The free ends of three planet pins in a gearhead need support, and the planets need a rear stop.

1. Pins: 3 mm, hardened, 6.75 mm from the axis, 120° apart. They arrive through the front face, which is the datum, and end 3.2 mm behind it.
2. Three M2 screws with 4 mm heads clamp the part against posts, 8.5 mm from the axis, midway between the pins.
3. Thrust washers, 6 mm across, run on the front face round the pins.
4. A 5 mm shaft turns through the centre at up to 1,800 rpm.
5. The front 0.1 mm lies inside a fixed ring of 23.6 mm bore. Behind it is a 26 mm recess that ends 3.8 mm from the datum; the screw heads, 1.6 mm high, must fit there too.
6. Each pin end bears 37 N, or 111 N if one planet takes everything. Greased; 5,000 a year.

A flat disc does all of this, so it is pierced and blanked from 1.5 mm DC01. With 111 N on a 3 mm pin, and 1.2 mm of hole left under the countersink, it bears 111 / (3 × 1.2) = 31 MPa, which mild steel takes easily. The plate and a 1.6 mm head use 3.1 of the 3.8 mm behind the datum, and the pins use 3.2 mm.

- At 23 mm across it clears the fixed ring by 0.3 mm a side and still carries the full screw heads, which reach a radius of 10.5 mm.
- The centre hole is 6 mm, 0.5 mm clear of the shaft.
- Pin holes are reamed in a jig to 2.98 mm after blanking, because a pierced hole is not true enough for a press fit. They are countersunk in front, where the pins enter.
- Screw holes are 2.2 mm, so that the pins alone locate the plate.

CAD program (CadQuery, mm):

```python
"""Retaining plate; z = 0 is its rear face, and the datum, its front face, lies at z = 1.5."""

from math import cos, radians, sin
import cadquery as cq

lead_in = 0.3
threads = {2: (0.4, 1.6, 2.2), 2.5: (0.45, 2.05, 2.9), 3: (0.5, 2.5, 3.4), 4: (0.7, 3.3, 4.5)}
module = 0.3
sun_teeth = 9
planet_teeth = 36
planet_count = 3
orbit = module * (sun_teeth + planet_teeth) / 2
pin_d = 3
plate_d, plate_t, plate_bore = 23, 1.5, 6
post_circle = 17
plate_thread = 2
press = 0.02  # pins in reamed holes, on the diameter


def polar(r, angle):
    return r * cos(radians(angle)), r * sin(radians(angle))


def spaced(d, count, first):
    return [polar(d / 2, first + 360 * k / count) for k in range(count)]


pin_spots = spaced(2 * orbit, planet_count, 0)
post_spots = spaced(post_circle, planet_count, 180 / planet_count)

plate = (
    cq.Workplane("XY")
    .circle(plate_d / 2)
    .circle(plate_bore / 2)
    .pushPoints(post_spots)
    .circle(threads[plate_thread][2] / 2)
    .extrude(plate_t)
    .faces(">Z")
    .workplane(origin=(0, 0, plate_t))
    .pushPoints(pin_spots)
    .cskHole(pin_d - press, pin_d + 2 * lead_in, 90)
)

result = plate
```
